Hub for the driven wheel of a mobile robot base, 400 a year. Distances are from the face of the axle's flange, outwards positive.

- Axle: flange 62 mm in diameter, spigot 29.96 mm and 7 mm long, six M6 threads on a 46 mm circle.
- Tyre: polyurethane moulded onto the hub, 150 mm outside and 45 mm wide, its middle at -4 mm. It must not peel off sideways.
- A fixed bearing housing, 66 mm in diameter, reaches to -11 mm. The wheel has to run round it.
- A cover disc, 89 x 3 mm, closes the outside flush with the wheel's face; six M3 screws on 70 mm.
- Load up to 1.0 kN; torque 47 N m at most.
- Floor dirt and damp.

The tread should run close to the bearings, so the hub is a dish. A recess 110 mm wide and 26.5 mm deep swallows the bearing housing, and a 9 mm web carries the load to the axle's flange.

A 30 mm bore centres the hub and six M6 screws drive it by friction. At about 8 kN each, 6 x 8,000 x 0.15 x 0.023 m = 166 N m, against 47 needed.

The rim is 136 mm in diameter but steps down to 120 over the last 4 mm on each side. The tyre fills these steps and grips the rim's flanks, so side forces don't rely on the bond alone.

Every face is round, so the hub is turned from 6061-T6, with rim and pilot bore in one chucking to run true. On the outside a 3 mm recess sinks the cover disc. Its M3 threads stop short of the dish. Anodising protects the metal from damp.

CAD program (build123d, mm):

```python
"""Wheel hub.

z runs outwards along the wheel's axis from the middle of the robot; the face of the axle's flange, the brief's zero, lies at z = 266 (HUB_FACE).
"""

import math
from build123d import *

WHEEL_W = 45
TRACK = 524
WHEEL_IN, WHEEL_OUT = TRACK / 2 - WHEEL_W / 2, TRACK / 2 + WHEEL_W / 2
RING_D = 120
RIM_D = 136
FLANK = 4
DISC_D, DISC_T, DISC_PCD = 89, 3, 70
HUB_FACE, HUB_WEB, HUB_PILOT, WHEEL_PCD = 266, 275, 30, 46
CLEAR = {3: 3.4, 4: 4.5, 5: 5.5, 6: 6.6, 8: 9}
PITCH = {3: 0.5, 4: 0.7, 5: 0.8, 6: 1, 8: 1.25, 12: 1.75}


def outline(corners):
    """A polygon; a third number rounds that corner."""
    if sum(a[0] * b[1] - b[0] * a[1] for a, b in zip(corners, corners[1:] + corners[:1])) < 0:
        corners = corners[::-1]
    points, edges, ends = [Vector(*c[:2]) for c in corners], [], []
    for before, here, after, corner in zip(points[-1:] + points[:-1], points, points[1:] + points[:1], corners):
        u, v, radius = (before - here).normalized(), (after - here).normalized(), sum(corner[2:])
        leg = radius / math.tan(math.radians(u.get_angle(v) / 2))
        ends.append((here + u * leg, here + v * leg))
        if radius:
            edges.append(Edge.make_tangent_arc(ends[-1][0], -u, ends[-1][1]))
    edges += [Edge.make_line(a[1], b[0]) for a, b in zip(ends, ends[1:] + ends[:1])]
    face = Face(Wire.combine(edges)[0])
    return Sketch([face if face.normal_at().Z > 0 else -face])


def circle_of(pcd, count, start=0):
    return [(pcd / 2 * math.cos(a), pcd / 2 * math.sin(a)) for a in (math.radians(start + 360 * k / count) for k in range(count))]


def chamfered(profile):
    """(diameter, station) along a turned profile; a third number chamfers that corner."""
    points = []
    for before, (d, z, *size), after in zip(profile[-1:] + profile[:-1], profile, profile[1:] + profile[:1]):
        for other in (before, after) if size else ():
            way = Vector((other[0] - d) / 2, other[1] - z).normalized() * size[0]
            points.append((d + 2 * way.X, z + way.Y))
        if not size:
            points.append((d, z))
    return points


def section_of(profile):
    return outline([(d / 2, z) for d, z in chamfered(profile)])


def turned(profile):
    with BuildPart() as body:
        with BuildSketch(Plane.XZ):
            add(section_of(profile))
        revolve(axis=Axis.Z)
    return body.part


def drilled(plane, points, d, depth):
    """Flat-ended holes that go in from a plane, against its normal."""
    with BuildPart() as holes:
        with BuildSketch(plane):
            with Locations(*points):
                Circle(d / 2)
        extrude(amount=-depth)
    return holes.part


def tap_drill_depth(m, depth):
    return depth + 3 * PITCH[m]


def tapped(plane, points, m, depth):
    """Blind threads with the tap drill's run-out and point."""
    core, deep = m - PITCH[m], tap_drill_depth(m, depth)
    hole = turned([(0, 0), (m, 0), (m, -depth), (core, -depth), (core, -deep), (0, -deep - 0.3 * core)])
    return Compound([hole.moved(plane.location * Pos(*p)) for p in points])


def level(z, up=1):
    return Plane((0, 0, z), x_dir=(1, 0, 0), z_dir=(0, 0, up))


DISC_SEAT = WHEEL_OUT - DISC_T
DISC_SCREWS, WHEEL_BOLTS = circle_of(DISC_PCD, 6, 30), circle_of(WHEEL_PCD, 6)
DISC_THREAD = 9
HUB_OUTSIDE = [(RING_D, WHEEL_IN), (RING_D, WHEEL_IN + FLANK), (RIM_D, WHEEL_IN + FLANK, 1), (RIM_D, WHEEL_OUT - FLANK, 1), (RING_D, WHEEL_OUT - FLANK),
               (RING_D, WHEEL_OUT)]
HUB_BORE = [(DISC_D + 0.6, WHEEL_OUT, 0.4), (DISC_D + 0.6, DISC_SEAT), (59, DISC_SEAT, 0.5), (59, HUB_WEB), (HUB_PILOT, HUB_WEB, 0.5), (HUB_PILOT, HUB_FACE, 0.8),
            (110, HUB_FACE, 3), (110, WHEEL_IN, 0.5)]

with BuildPart() as hub:
    add(turned(HUB_OUTSIDE + HUB_BORE))
    add(drilled(level(HUB_WEB), WHEEL_BOLTS, CLEAR[6], HUB_WEB - HUB_FACE), mode=Mode.SUBTRACT)
    add(tapped(level(DISC_SEAT), DISC_SCREWS, 3, DISC_THREAD), mode=Mode.SUBTRACT)

result = hub.part
```
